This member forms the far edge of a sliding saw table and ties the ends of ten cross members together. Datum: the table's middle, at the underside of its 18 mm board.

- Cross members, 50 mm wide and 100 mm high, are welded to its front face at 125, 500, 630, 915 and 1,195 mm to either side. Their tops touch the board.
- The table is 2,440 mm long in all, including a 2 mm plate welded over each end of this member.
- The table's bearings sit 565 mm to either side, between the members at 500 and 630 mm.
- Fixed covers pass 142 mm below the datum.
- Load: 1,500 N anywhere, also at a corner while a sheet is being loaded.
- The welded frame is stress-relieved and painted.
- Quantity: 60 a year.

A load on the corner is the hard case, because the tube reaches 1,220 - 565 = 655 mm past the bearings. I use box section of 50 x 100 mm with 6 mm walls, the same height as the cross members, so all tops carry the board and 42 mm stay free above the covers.

Its second moment is 1.8 x 10⁶ mm⁴. If this tube took the 1,500 N alone, it would see 27 MPa. It also bends over the 1,130 mm between the bearings, so its end would sink 1,500 x 655² x (655 + 1,130) / (3 x 210,000 x 1.8 x 10⁶) = 1.0 mm. The cross members share that load, so the real figure is lower.

S235 is sawn to 2,436 mm, which leaves 2 mm at each end for the closing plates. Once they are welded on, the tube is sealed, so a 7 mm hole in the middle of its underside lets hot air out during stress relief. The front face stays plain for the ten welds.

The part in CadQuery (millimetres):

```python
"""Table rear tube.

x runs along the tube, y to the back, z up. The origin is the tube's middle: 50 below the board's underside and 640 behind the table's middle.
"""

import cadquery as cq

SHEET = 2  # the plate that closes each end
VENT_D = 7  # in the underside of each tube that is welded shut at both ends
TABLE_HALF = 1220
FRAME_W = 50
FRAME_H = 100
FRAME_WALL = 6


def box_section(length, width, height, wall):
    outer = cq.Workplane("XY").box(length, width, height).edges("|X").fillet(2 * wall)
    inner = (
        cq.Workplane("XY")
        .box(length, width - 2 * wall, height - 2 * wall)
        .edges("|X")
        .fillet(wall)
    )
    return outer.cut(inner)


def vent(height, wall):
    """Through the middle of a box section's underside."""
    return cq.Workplane("XY", origin=(0, 0, -height / 2)).circle(VENT_D / 2).extrude(wall)


tube = box_section(2 * (TABLE_HALF - SHEET), FRAME_W, FRAME_H, FRAME_WALL)
tube = tube.cut(vent(FRAME_H, FRAME_WALL))

result = tube
```
